A 14 kg laboratory instrument stands on a low sheet-metal plinth. Under each of its four feet a pillar takes the load from the plinth's deck to its floor.

- Deck and floor are both 1.21 mm sheet; their facing sides must stand 49.6 mm apart.
- Each has a 4.5 mm hole on the pillar's axis. The deck must come off for service.
- The foot is a rubber ring, 18 mm across where it stands, with an 8 mm hole, centred on the pillar.
- On an uneven bench two feet may carry everything: 69 N each.
- 800 pillars a year.

The load is trivial: 69 N on about 100 mm² of metal is 0.7 MPa. What sets the diameter is the rubber ring. An 8 mm pillar would lie wholly inside the ring's hole, and the thin deck alone would carry the foot. At 12 mm, less its chamfer, the pillar reaches 1.6 mm under the ring all round.

It is turned from 12 mm aluminium bar, so the outside needs no cut except a 0.4 mm chamfer at each end, and it doesn't rust if buffer leaks into the plinth. The length is 49.58 mm.

Both ends have the same M4 thread, 10 mm deep. A 10 mm screw through the sheet engages 8.8 mm and doesn't bottom. With equal ends the pillar can't be fitted the wrong way up, and the deck's screws come out from above, where the ring's hole has room for their heads.

The part in build123d (millimetres):

```python
"""Plinth pillar."""

from functools import cache
from math import radians, tan
from build123d import *

T = 1.21  # 18 gauge sheet, also its inside bend radius
PITCH = {2: 0.4, 3: 0.5, 4: 0.7, 5: 0.8}
LEAD_IN = 0.4
BASE_Z = 65
PLINTH_FOOT = 3
FOOT_H = 10  # the instrument's rubber foot, which stands on the deck
PLINTH_DECK = BASE_Z - FOOT_H
PILLAR_D, PILLAR_H, PILLAR_THREAD = 12, PLINTH_DECK - PLINTH_FOOT - 2 * T, (4, 10)
UP = (0, 0, 1)
DOWN = (0, 0, -1)
AFT = (0, 1, 0)
RIGHT = (1, 0, 0)
ON = (Align.CENTER, Align.CENTER, Align.MIN)
CUT = Mode.SUBTRACT


def facing(way, points):
    """Places at the points, with +Z along way."""
    return [Plane(p, x_dir=AFT if way[0] else RIGHT, z_dir=way).location for p in points]


def drill(way, points, d, depth, point=False, lead=0):
    """Holes into the face that looks along way; point leaves the drill's cone, lead a chamfer at the mouth."""
    mouth = [(d / 2 + lead, 0), (d / 2, -lead)] if lead else [(d / 2, 0)]
    tool = turned((0, 0), *mouth, *[(d / 2, -depth)] * (depth > lead), (0, -depth - point * d / 2 / tan(radians(59))))
    with Locations(*facing(way, points)):
        add(tool, mode=CUT)


def tap(way, points, d, depth):
    """Blind threads, with the tap drill two pitches deeper."""
    drill(way, points, d, depth)
    drill(way, points, d - PITCH[d], depth + 2 * PITCH[d], point=True)


def steps(*rows, mode=Mode.ADD):
    """Cylinders along Z, each as (diameter, from, to)."""
    for d, z0, z1 in rows:
        with Locations((0, 0, z0)):
            Cylinder(d / 2, z1 - z0, align=ON, mode=mode)


def turned(*outline):
    """A solid of revolution about Z from (radius, z) corners."""
    with BuildPart() as p:
        with BuildSketch(Plane.XZ):
            Polygon(*outline, align=None)
        revolve(axis=Axis.Z)
    return p.part


def pillar(d, height, thread, depth):
    with BuildPart() as p:
        steps((d, 0, height))
        chamfer(p.edges().filter_by(GeomType.CIRCLE), LEAD_IN)
        tap(UP, [(0, 0, height)], thread, depth)
        tap(DOWN, [(0, 0, 0)], thread, depth)
    return p.part


@cache
def make_plinth_pillar():
    """Carries one foot of the instrument."""
    return pillar(PILLAR_D, PILLAR_H, *PILLAR_THREAD)


result = make_plinth_pillar()
```
